This part closes the stern end of an underwater vehicle's electronics hull and lets every cable through. Datum: end face of the hull tube.

- Tube: aluminium, 110 mm outside. Its bore is 104.6 mm for the first 9 mm, tapers to 103 mm at 11 mm, and stays so to 31 mm. Four M3 countersunk screws come in radially, 5 mm from the end, at 45° to the vertical.
- Passages: fourteen M10 x 1.5 fittings with 16 mm collars, and two M14 x 1.5 with 20 mm collars. Each has a 10 mm thread and an O-ring that needs a flat seat.
- Inside: two arms carrying the electronics tray stand on a plane 30 mm in from the tube's end. Their M3 screws are at 44 mm to each side, 12.5 mm above and below the axis.
- 100 m depth, fresh and sea water.
- It must open for service without damage to seals. 50 a year.

At 100 m, 1 MPa presses the cap onto the tube, so the screws only have to hold it at the surface. The cap is turned from 6061 bar and hard anodised.

A 30 mm spigot carries two 2.5 mm O-rings, 14 and 19.5 mm in, where the bore is 103 mm. They lie beyond the screws, so the screw holes need no seal. A wider pilot fills the tube's mouth.

The spigot is hollowed to 84 mm, which leaves a 12 mm end plate for the ports. Nine M10 ports lie on a 35.5 mm radius and five on 16 mm, about 19 mm apart, so their collars clear each other. The M14 pair sits below.

A solid plate would see 1.24 x (42/12)² = 15 MPa. The narrowest bridge between ports is 8 mm in 20, which raises that to about 38 MPa, far below the alloy's yield.

The tray arms screw into the spigot's end face. Two slots, 2 mm wide in the shoulder, let a screwdriver start the cap off its O-rings.

The part in CadQuery (millimetres):

```python
"""Rear cap."""

import math
import cadquery as cq

TAP_DRILL = {3: 2.5, 4: 3.3, 5: 4.2, 8: 6.8, 10: 8.5}
LEAD_IN = 0.5
HULL_D = 110
SEAT_WALL = 3.5  # left of a tube's wall where it is bored for a cap
PLUG_L, PLUG_PLAY, PLUG_SCREW_Z = 30, 0.1, 5  # spigot of every cap: its nose is in the seat, and centres it, before an O-ring reaches a screw hole
MOUTH_L = 9
MOUTH_STEP = 0.8
SEAL_DEPTH = 2
SEAL_W = 3.4
SEAL_Z = (14, 19.5)
PLUG_SCREW_ANGLES, PLUG_TAP, PLUG_DRILL = (45, 135, 225, 315), 6.4, 7.6
PRY_SLOT_D, PRY_SLOT_W = 20, 2  # two in the shoulder of every screwed cap, where a screwdriver starts it off its O-rings
FLANGE_T = 12
CAP_RECESS = 84
PORT_RINGS = [(35.5, -34, 31, ["starboard bow", "starboard stern", "starboard lamp", "claw", "vent", "sonar", "port lamp", "port stern", "port bow"]),
              (16, -90, 72, ["pod", "starboard vertical", "depth", "tether", "port vertical"])]  # radius, first angle, step, what passes
PORT_THREAD = 10
HEAVY_THREAD = 14
HEAVY_X = 12
HEAVY_Y = -32
TRAY_ARM_X = 44
TRAY_FOOT_PITCH = 25
TRAY_TAP = 7.5
TRAY_DRILL = 9.5
QUADRANTS = [(1, -1), (-1, -1), (1, 1), (-1, 1)]  # signs of x (to the side) and y (up) of the four tray screws


def polar(radius, angle):
    return radius * math.cos(math.radians(angle)), radius * math.sin(math.radians(angle))


def facing(at, z, x=(1, 0, 0)):
    """A place whose z axis, the way a screw's head looks, is z."""
    return cq.Location(cq.Plane(origin=at, xDir=x, normal=z))


def radial(radius, angle, z):
    return facing((*polar(radius, angle), z), (*polar(1, angle), 0), (0, 0, 1))


def turned(outline):
    """A round piece from its (r, z) outline."""
    return cq.Workplane("XZ").polyline(outline).close().revolve(360, (0, 0), (0, 1))


def tapped(d, thread, drilled):
    """A tapped blind hole below z = 0: the thread at its major diameter, the tap drill and its point."""
    r = TAP_DRILL[d] / 2
    return turned([(0, 1), (d / 2, 1), (d / 2, -thread), (r, -thread), (r, -drilled), (0, -drilled - 0.6 * r)]).val()


HULL_PORTS = {name: polar(r, first + step * k) for r, first, step, ring in PORT_RINGS for k, name in enumerate(ring)}
HULL_HEAVY_PORTS = [(s * HEAVY_X, HEAVY_Y) for s in (1, -1)]  # plus, minus
TRAY_FOOT_SCREWS = [(sx * TRAY_ARM_X, sy * TRAY_FOOT_PITCH / 2) for sx, sy in QUADRANTS]


def mouth_r(d):
    return d / 2 - SEAT_WALL + MOUTH_STEP


def plug_outline(d, t):
    """A cap from its spigot's tip to its outer face; z = 0 is the shoulder that meets the tube."""
    r, rim = d / 2 - SEAT_WALL - PLUG_PLAY / 2, d / 2
    return [(r - LEAD_IN, -PLUG_L), (r, 1.5 - PLUG_L), (r, -MOUTH_L), (r + MOUTH_STEP, MOUTH_STEP - MOUTH_L), (r + MOUTH_STEP, 0),
            (rim, 0), (rim, t - LEAD_IN), (rim - LEAD_IN, t)]


def seal_root(d):
    return d - 2 * SEAT_WALL - 2 * SEAL_DEPTH


def plug_screws(d):
    return [radial(mouth_r(d), a, -PLUG_SCREW_Z) for a in PLUG_SCREW_ANGLES]


def pry_slots(d):
    """The centres of the two slots, which end just outside the cap's pilot."""
    return [(s * (mouth_r(d) + PRY_SLOT_D / 2), 0) for s in (1, -1)]


def turned_plug(d, t, recess, depth):
    """A cap with two O-ring grooves, hollowed from the inside."""
    cap = turned([(0, -PLUG_L), *plug_outline(d, t), (0, t)])
    for z in SEAL_Z:
        groove = (
            cq.Workplane("XY", origin=(0, 0, -z - SEAL_W / 2))
            .circle(seal_root(d) / 2 + 4)
            .circle(seal_root(d) / 2)
            .extrude(SEAL_W)
        )
        cap = cap.cut(groove)
    return cap.cut(cq.Workplane("XY", origin=(0, 0, -PLUG_L)).circle(recess / 2).extrude(depth))


def plug(d, t, recess, depth):
    """A cap that stays shut in use: four radial screws and two pry slots."""
    cap = turned_plug(d, t, recess, depth)
    for place in plug_screws(d):
        cap = cap.cut(tapped(3, PLUG_TAP, PLUG_DRILL).moved(place))
    return cap.cut(cq.Workplane("XY").pushPoints(pry_slots(d)).circle(PRY_SLOT_D / 2).extrude(PRY_SLOT_W))


def on_spigot(places):
    """Screws that go into the end face of a cap's spigot."""
    return [facing((x, y, -PLUG_L), (0, 0, -1)) for x, y in places]


cap = (
    plug(HULL_D, FLANGE_T, CAP_RECESS, PLUG_L)
    .faces(">Z")
    .workplane(origin=(0, 0, 0))
    .pushPoints(list(HULL_PORTS.values()))
    .hole(PORT_THREAD)
    .faces(">Z")
    .workplane(origin=(0, 0, 0))
    .pushPoints(HULL_HEAVY_PORTS)
    .hole(HEAVY_THREAD)
)
for place in on_spigot(TRAY_FOOT_SCREWS):
    cap = cap.cut(tapped(3, TRAY_TAP, TRAY_DRILL).moved(place))

result = cap
```
